- Carries the rotor of a hollow servo drive and turns the reducer's input, at 3,000 rpm and up to 10 N m.
- Datum: the reducer's motor face, z toward the encoder. The reducer's fixed housing ends at z = 2.
- Reducer input: 64 mm register ending at z = 5, six M4 threads on a 55 mm circle.
- Rotor: 72 mm bore, z = 7 to 41, bonded.
- Rear ball bearing: 45 × 58 × 7, inner ring from z = 46 to 53.
- Brake disc (z = 56 to 72) and encoder ring (z = 74.6 to 79.6): both 45 mm bore with one flat, 21.92 mm from the axis. The sensor starts at z = 80.1.
- A slow cable tube, 36 mm across, passes through; its tip may run 0.55 mm off centre.
- 100 a year.

Everything here is round and shares one axis, so the shaft is turned from C45 bar. Steel grows with the bearing's ring as the motor warms, and the seat can be ground.

The bore is 38 mm: a 1 mm gap round the cable tube, against its 0.55 mm of run-out. From the reducer outward come a 76 mm flange that the rotor butts against, a 71.96 mm seat for it with room for adhesive, and a 47.5 mm shoulder for the bearing. The bearing's seat is ground to 45.02 mm for a press fit. The tail drops to 44.96 so that brake and ring slide on, and its milled flat drives both. It ends at z = 79.6, 0.5 mm short of the sensor.

A 2 mm deep recess centres the shaft on the reducer's register. Six long M4 screws pass through the rotor's seat and bear on its end at z = 41. At 10 N m each carries only 10 / 0.0275 / 6 = 61 N.

The part in CadQuery (millimetres):

```python
"""Rotor shaft 115."""

import cadquery as cq

CAP_HEAD = 7  # ISO 4762: across an M4 head
IN_D, IN_PCD, IN_M = 64, 55, 4
BEARING_BORE, BEARING_WIDTH = 45, 7
TIGHT = 0.02  # the interference of a ring that is pressed
INPUT_END = 5
ROTOR_Z = 7
STANDOFF = 8
SHAFT_FLAT = 0.6
SENSOR_H, SENSOR_GAP = 0.9, 0.5  # the pole ring is set at this gap with a feeler
STACK = 30
ROTOR_BORE = 72
HOLLOW = 38
BRAKE_L = 18
LEAD_IN = 0.5

rotor_end = ROTOR_Z + STACK + 4
wall = rotor_end + 5  # inside of the housing's back
back = wall + BEARING_WIDTH + 2
tail = back + BRAKE_L + STANDOFF - SENSOR_H - SENSOR_GAP
start = INPUT_END - 2
seat_end = wall + BEARING_WIDTH + 0.5

# Flange, rotor seat, bearing shoulder, bearing seat, and the tail for brake and pole ring.
flange_r = (IN_D + 6 + max(ROTOR_BORE - IN_D - 2, 0)) / 2
rotor_r = (ROTOR_BORE - 0.04) / 2
shoulder_r = min(IN_PCD - CAP_HEAD - 0.5, BEARING_BORE + 2.5) / 2
seat_r = (BEARING_BORE + TIGHT) / 2
tail_r = (BEARING_BORE - 0.04) / 2

# (r, z) along each, from the low end
outside = [
    (flange_r - LEAD_IN, start),
    (flange_r, start + LEAD_IN),
    (flange_r, ROTOR_Z - LEAD_IN),
    (flange_r - LEAD_IN, ROTOR_Z),
    (rotor_r, ROTOR_Z),
    (rotor_r, rotor_end - LEAD_IN),
    (rotor_r - LEAD_IN, rotor_end),
    (shoulder_r, rotor_end),
    (shoulder_r, wall - LEAD_IN),
    (shoulder_r - LEAD_IN, wall),
    (seat_r, wall),
    (seat_r, seat_end - LEAD_IN),
    (tail_r, seat_end),
    (tail_r, tail - LEAD_IN),
    (tail_r - LEAD_IN, tail),
]
inside = [
    (IN_D / 2 + LEAD_IN, start),
    (IN_D / 2, start + LEAD_IN),
    (IN_D / 2, INPUT_END),
    (HOLLOW / 2 + LEAD_IN, INPUT_END),
    (HOLLOW / 2, INPUT_END + LEAD_IN),
    (HOLLOW / 2, tail - LEAD_IN),
    (HOLLOW / 2 + LEAD_IN, tail),
]
shaft = cq.Workplane("XZ").polyline(outside + inside[::-1]).close().revolve(360, (0, 0), (0, 1))

# screw holes, from the input end out through the rotor seat's shoulder
rotor_shaft_holes = (
    cq.Workplane("XY", origin=(0, 0, INPUT_END))
    .polarArray(IN_PCD / 2, 0, 360, 6)
    .circle((IN_M + 0.3) / 2)
    .extrude(rotor_end - INPUT_END + 0.5)
)

# the flat that drives the brake's disc and the pole ring
flat_x = BEARING_BORE / 2 - SHAFT_FLAT
brake_flat = cq.Workplane("XY", origin=(flat_x, 0, back)).box(
    40 - flat_x, 40, tail + 1 - back, centered=(False, True, False)
)

result = shaft.cut(rotor_shaft_holes).cut(brake_flat)
```
